On a vertical air slide, this part ties the moving bracket to a ball carriage on a rail. Measure from the corner where the bracket's back face (y = 0) meets the plane of the carriage's face (x = 0), with z = 0 at the top of both.

The carriage has M4 threads, 6.5 deep, at y 6 and 32, z −17.5 and −43.5. The bracket has M6 threads, 11.5 deep, at x 9.5 and 26.5, z −9. The cylinder has guide rods of its own, so the joint must give 0.2 mm in x and in y during assembly and then lock.

A gripper's air elbow, 8.4 across, stands 2 mm past the bracket's face at x 19.5, z −30; its barrel, 7.6 across, stands 0.8 mm past it out to x 34.5. At the top of the stroke a fixed plate comes within 3 mm of z = 0. The steady moment between bracket and carriage is about 2 N m. We make 16 a year, and each gram moves with the slide.

The two joints lie at right angles, and both need room to shift before they lock. A milled 6061-T6 block, 40 × 42 × 61, gives each a flat face to slide on.

Plain clearance holes provide the float: 4.5 for the M4 screws gives 0.25 mm each way, and 6.6 for the M6 gives 0.3 mm. Once tightened, friction holds the 2 N m over screws 26 mm apart on the carriage.

The M4 heads are sunk 25 deep, so 20 mm screws reach 5 mm into the carriage. The M6 heads are sunk 6.5 from the back.

A 33 × 14 pocket, 37 deep, opens toward the bracket. It clears the air elbow and takes about 43 g off the slide. The top stays level with the carriage, which keeps the 3 mm under the plate. The block is tumbled and anodised.

CAD program (CadQuery, mm):

```python
"""Carriage block. Floats in x on the bracket and in y on the carriage until its screws are tightened, so it forces nothing on the cylinder's guide rods.

The corner that the brief measures from lies at x = -11, y = 14, z = -53 here; the axes run the same way.
"""

import cadquery as cq

CLEARANCE = {2.5: 2.9, 3: 3.4, 4: 4.5, 6: 6.6, 8: 9}
COUNTERBORE = {2.5: 4.8, 3: 6, 4: 8, 6: 11, 8: 15}
POCKET_R = 6.5
BLOCK_W = 60
BAR_STEP = 5
BAR_INNER = -BLOCK_W / 2
STROKE = 30
YOKE_T = 10
YOKE_TOP = -3 - STROKE
RAIL_Y = 33
RAIL_X = BAR_INNER - BAR_STEP
CARRIAGE_H = 24
CARRIAGE_L = 61
CARRIAGE_HOLES = 26
SLIDE_BACK = 14
SLIDE_EDGE = 2
ADAPTER_T = 10
ADAPTER_TOP = YOKE_TOP - YOKE_T
BRACKET_TOP = ADAPTER_TOP - ADAPTER_T
LINK_W, LINK_D, LINK_SINK, LINK_SIDE_SINK = 40, 42, 6.5, 25
LINK_X = RAIL_X + CARRIAGE_H
LINK_POCKET, LINK_POCKET_DEPTH = (-7, 26, -90.5, -76.5), 37  # weight relief, and room for the gripper's rear elbow
LINK_SCREWS = [(-1.5, -62), (15.5, -62)]
CARRIAGE_Z = BRACKET_TOP - CARRIAGE_L / 2

x0, x1, z0, z1 = LINK_POCKET
pocket = (
    cq.Workplane("XZ", origin=(0, SLIDE_BACK, 0))
    .moveTo((x0 + x1) / 2, (z0 + z1) / 2)
    .rect(x1 - x0, z1 - z0)
    .extrude(-LINK_POCKET_DEPTH)
    .edges("|Y")
    .fillet(POCKET_R)
)

block = (
    cq.Workplane("XY", origin=(LINK_X, SLIDE_BACK, BRACKET_TOP - CARRIAGE_L))
    .box(LINK_W, LINK_D, CARRIAGE_L, centered=False)
    .edges("|Z")
    .chamfer(SLIDE_EDGE)
    .copyWorkplane(cq.Workplane("ZX", origin=(0, SLIDE_BACK + LINK_D, 0)))
    .pushPoints([(z, x) for x, z in LINK_SCREWS])
    .cboreHole(CLEARANCE[6], COUNTERBORE[6], LINK_SINK)
    .copyWorkplane(cq.Workplane("YZ", origin=(LINK_X + LINK_W, RAIL_Y, CARRIAGE_Z)))
    .rarray(CARRIAGE_HOLES, CARRIAGE_HOLES, 2, 2)
    .cboreHole(CLEARANCE[4], COUNTERBORE[4], LINK_SIDE_SINK)
    .cut(pocket)
)

result = block
```
